We need the spring that holds each gear in a bicycle twist shifter. It rides on an acetal spool and props against notches in a hardened ring 1.5 mm thick.

Measure along the spring from the floor of its pocket. The floor is 3.8 mm wide. A keeper bears on the spring's outer face at 1.9 mm and a rounded rib on its inner face at 6 mm. The notch's flank is at 22.8 mm. Across its width there is 5.5 mm of room.

It must carry 107 N end to end, with a good reserve against buckling. At rest the notch holds its tip 0.35 mm inward. To release a gear, a finger at 20.8 mm pushes it inward, up to 1.24 mm from its free shape. This happens at every shift for years, in grease and damp. Yearly need: 50,000.

Two demands pull against each other: a strut wants thickness, a spring wants little. A flat leaf of 0.6 x 4.8 mm meets both. It buckles at π² x 200,000 x 0.0864 / 22.8² = 330 N, three times the load. Pushed in by the finger, it strains by 1.5 x 0.6 x 1.24 / (14.8 x 18.9) = 0.40%, about 800 MPa. That is below yield for hardened 420 stainless, but a life test has to confirm it.

The bare end would press on the acetal with about 37 MPa and sink in with time. So the end is folded into a foot 3.3 mm wide, which brings the pressure down to about 12 MPa on its 1.8 mm flat. The fold's inner radius is 0.9 mm, one and a half thicknesses, so that the strip doesn't crack.

It is blanked along the grain from soft strip, folded, hardened to 50 HRC and tumbled to round its edges.

The part in CadQuery (millimetres):

```python
"""Index spring. It lies along y, with the floor of its pocket at y = -9.5, and springs outward, toward +x."""

import cadquery as cq

LEAF_T, LEAF_W, LEAF_TIP, LEAF_TAIL, LEAF_BEND, LEAF_FOOT = 0.6, 4.8, 13.3, 9.5, 0.9, 2.7

# It is drawn straight, with its tip in the ring by the preload; once fitted it is bent by that much
heel = LEAF_T - LEAF_TAIL
leaf = (
    cq.Workplane("XY")
    .polyline([(LEAF_T, -LEAF_TAIL), (LEAF_T, LEAF_TIP), (0, LEAF_TIP), (0, heel), (-LEAF_FOOT, heel), (-LEAF_FOOT, -LEAF_TAIL)])
    .close()
    .extrude(LEAF_W)
    .edges("|Z").edges(cq.selectors.NearestToPointSelector((LEAF_T, -LEAF_TAIL, LEAF_W / 2)))
    .fillet(LEAF_BEND + LEAF_T)
    .edges("|Z").edges(cq.selectors.NearestToPointSelector((0, heel, LEAF_W / 2)))
    .fillet(LEAF_BEND)
)

result = leaf
```
